Design the sliding member of a telescopic robot boom; 30 a year, outdoors, greased.

Datum: the closed rear end inside the boom. With the boom drawn in, your rear end stops 3 ahead of it. The wrist's housing has a steel socket of 38.1 bore, with its floor at 537.5. Through that floor the roll motor's tail, 28 in diameter, reaches 87.5 into your front end. A bronze sleeve of 38.2 bore, fixed in the boom, guides you from 485 to 525, with a wiper just ahead. The boom's bore is 41. Your rear end carries a second sleeve, 40 long, outside, and inside it a bronze nut of 29.7 diameter that slides on a fixed 14 mm square bar and stops all rotation.

Travel is 390. Fully out, a snagged claw can press with 600 N, 767 ahead of the fixed sleeve's middle. The wrist twists with up to 30 N m.

The snag sets the section: 600 N × 767 mm = 460 N m at the fixed sleeve. A 38 × 4 tube has 3,294 mm³, so it sees 140 MPa, and S355 has more than twice that. The 30 mm bore takes the nut and the motor's tail, and lets the square bar run up the middle.

Since the bar stops rotation from inside, the outside stays plain where it slides. A keyway would let grease out and dirt in past the wiper.

The length is 534.5, from the socket's floor to 3 short of the boom's closed end. It is sawn from drawn tube and welded into the socket.

A 3 mm hole goes through both walls, 20 from the rear end, at the middle of the second sleeve. Pins there hold sleeve and nut. At 30 N m each wall takes about 880 N, or 73 MPa on 3 × 4 mm. The hole sits where the bending has nearly died out.

The model, in build123d:

```python
"""Inner tube. It lies along x: the boom's closed end, the brief's datum, is at x = -64, and ahead is toward -x."""

from functools import cache
from build123d import *

TUBE = 30
BEAM_X = -37
BOOM_CAP_X, OVERTRAVEL = (-64, BEAM_X - TUBE / 2), 3  # the hard stops lie so far beyond the actuator's end switches
INNER_D = 38
INNER_WALL = 4
INNER_REAR = BOOM_CAP_X[0] - OVERTRAVEL
SLEEVE_L = 40
ROLL_FRONT = -714
ROLL_SOCKET = 112.5
CROSS_PIN_D = 3
X = Vector(1, 0, 0)
Y = Vector(0, 1, 0)
UP = (Align.CENTER, Align.CENTER, Align.MIN)


def facing(point, way, x_dir=None):
    """A place whose z axis points along way."""
    way = Vector(way)
    return Plane(Vector(point), x_dir=x_dir or (X if abs(way.normalized().X) < 0.9 else Y), z_dir=way).location


def pegs(d, length, points, way, mode=Mode.ADD):
    with Locations(*[facing(p, way) for p in points]):
        Cylinder(d / 2, length, align=UP, mode=mode)


def holes(d, depth, points, way):
    pegs(d, depth, points, way, Mode.SUBTRACT)


INNER_FRONT = ROLL_FRONT + ROLL_SOCKET


@cache
def make_inner_tube():
    with BuildPart() as tube:
        with BuildSketch(Plane.YZ.offset(INNER_FRONT)):
            Circle(INNER_D / 2)
            Circle(INNER_D / 2 - INNER_WALL, mode=Mode.SUBTRACT)
        extrude(amount=INNER_REAR - INNER_FRONT)
        holes(CROSS_PIN_D, INNER_D, [(INNER_REAR - SLEEVE_L / 2, -INNER_D / 2, 0)], Y)
    return tube.part


result = make_inner_tube()
```
